Shuts the mouth of a stator slot after winding, so that no wire can work out toward the rotor and the coil keeps its 2.5 mm of creepage to the iron.
- Datum: motor axis and the slot's centre line.
- It rests on two insulating lips. Their faces are 2.5 mm apart at 23.3 mm from the axis and widen, at 59° to the centre line, to 6.2 mm at 24.4 mm.
- Coils: start 24.9 mm from the axis.
- Stack: 58.8 mm long; the insulation stands 2.5 mm out of each end.
- Slid in lengthwise from the front, past finished coils; varnish follows.
- The case runs near 95 °C.
- Twelve a motor, 360,000 a year.

The space is a shallow trapezoid, so the wedge is one too: 2.5 mm wide at the mouth, 5.9 mm at the back and 1.5 mm high. Its sloping faces lie flat on the lips, which keeps them on the tooth tips and closes the creepage path. The back stands 24.85 mm from the axis, just under the coils.

It is 63.8 mm long, as far as the insulation reaches, so the ends of the slot are closed as well.

Glass-filled nylon is stiff enough to be pushed in by one end over that length, and a mould gives the section directly. The mould parts on the wide back, where the edges are 0.5 mm high with 3° of draft. At the leading end the narrow side is bevelled over 2 mm, so that it rides up onto the lips instead of catching them.

CAD program (CadQuery, mm):

```python
"""Slot wedge. Slides in on the liner's lips after winding, and shuts the slot's mouth; z = 0 is its middle."""

import math
import cadquery as cq

LEAD_IN = 0.5
DRAFT_IN = 3
SLOTS = 12
SHEET_T = 0.35
SHEETS = 168
STACK_L = SHEETS * SHEET_T
TOOTH_W = 6.2
SLOT_MOUTH = 2.4
TIP_EDGE = 23
TIP_ROOT = 24.3
LINER_T, LINER_OVER, LINER_LIP = 0.25, 2.5, 2.25
WEDGE_BACK, WEDGE_EDGE = 24.85, 0.5


def slope(length, degrees):
    return length * math.tan(math.radians(degrees))


def turned(point, degrees):
    """A corner (x, y) turned about the origin."""
    c, s = math.cos(math.radians(degrees)), math.sin(math.radians(degrees))
    return (point[0] * c - point[1] * s, point[0] * s + point[1] * c)


def both_sides(upper):
    return upper + [(x, -y) for x, y in reversed(upper)]


HALF_SLOT = 180 / SLOTS


def on_flank(along, off=0):
    """A point on the tooth's flank above the slot that lies on +x, or off it into the slot."""
    return turned((along, -TOOTH_W / 2 - off), HALF_SLOT)


TIP_SLOPE = math.degrees(math.atan2(on_flank(TIP_ROOT)[1] - SLOT_MOUTH / 2, on_flank(TIP_ROOT)[0] - TIP_EDGE))


def on_tip(along, off=0):
    """A point on the back of that tooth's tip, from its root toward the slot's mouth, or off it into the slot."""
    return tuple(a + b for a, b in zip(on_flank(TIP_ROOT), turned((-along, -off), TIP_SLOPE)))


LINER_L = STACK_L + 2 * LINER_OVER

x, y = on_tip(LINER_LIP, LINER_T)
shoulder = (WEDGE_BACK - WEDGE_EDGE, y + slope(WEDGE_BACK - WEDGE_EDGE - x, TIP_SLOPE))
wedge = (
    cq.Workplane("XY")
    .polyline(both_sides([(x, y), shoulder, (WEDGE_BACK, shoulder[1] + slope(WEDGE_EDGE, DRAFT_IN))]))
    .close()
    .extrude(LINER_L / 2, both=True)
)
nose = [(x, 4 * LEAD_IN - LINER_L / 2), (x + 1.5 * LEAD_IN, -LINER_L / 2), (x, -LINER_L / 2)]
wedge = wedge.cut(cq.Workplane("XZ").polyline(nose).close().extrude(TOOTH_W, both=True))

result = wedge
```
